Going astern, a small water-flooded thruster tries to pull its rotor out of the bearings. A part on the front end of the shaft must stop it.

- Shaft: 4.9 mm diameter, plain, with 6.65 mm free ahead of the bearing.
- It runs against a plastic bearing flange, 11 mm in diameter.
- Axial load: 18 N at up to 3,500 rpm.
- End play is set at assembly, and the part must come off again for bearing changes.
- A hex key can reach it only from the side, square to the shaft, about 3 mm ahead of the flange.
- A fixed motor lead passes alongside; its near surface is 7.8 mm from the axis.
- Sea water, without an anode.
- 80 a year.

End play must be adjustable, so I use a plain ring with one radial set screw rather than a clip in a fixed groove. It is turned from 316 stainless, which stands up to open sea water better than 304. With no anode it can still pit in the crevices of the bore and round the screw, so the thruster must be rinsed with fresh water after each trip, and ring, screw and shaft checked for pits at each bearing change.

The outside diameter is 13 mm. That covers the whole 11 mm bearing flange and keeps 1.3 mm from the motor lead. It also leaves a 4 mm wall round the 5 mm bore, so an M3 x 4 set screw sits fully inside, with nothing to strike the lead.

The length is 6 mm, within the free end of the shaft. The M3 thread lies at the middle, 3 mm from the running face, where the key can reach it. It goes through one side only. The running face is flat and full. The opposite outer edge has a 0.3 mm chamfer.

Over the flange's ring outside the bore, 75 mm², 18 N is only 0.24 MPa on the plastic.

CAD program (FreeCAD, mm):

```python
"""Shaft collar."""

import FreeCAD as App
import Part
from FreeCAD import Vector

SHAFT_D = 5
COLLAR_D = 13
COLLAR_L = 6
CHAMFER = 0.3


def turned(profile):
    """A round piece about z from its half section (r, z)."""
    points = [Vector(r, 0, z) for r, z in profile]
    face = Part.Face(Part.makePolygon(points + points[:1]))
    return face.revolve(Vector(0, 0, 0), Vector(0, 0, 1), 360)


COLLAR_PROFILE = [(COLLAR_D / 2 - CHAMFER, COLLAR_L), (COLLAR_D / 2, COLLAR_L - CHAMFER), (COLLAR_D / 2, 0)]


def bored(profile, d):
    return turned([(d / 2, profile[0][1]), *profile, (d / 2, profile[-1][1])])


collar = bored(COLLAR_PROFILE, SHAFT_D)
collar = collar.cut(Part.makeCylinder(3 / 2, COLLAR_D, Vector(0, 0, COLLAR_L / 2), Vector(1, 0, 0)))  # M3

result = collar
Part.show(result)
```
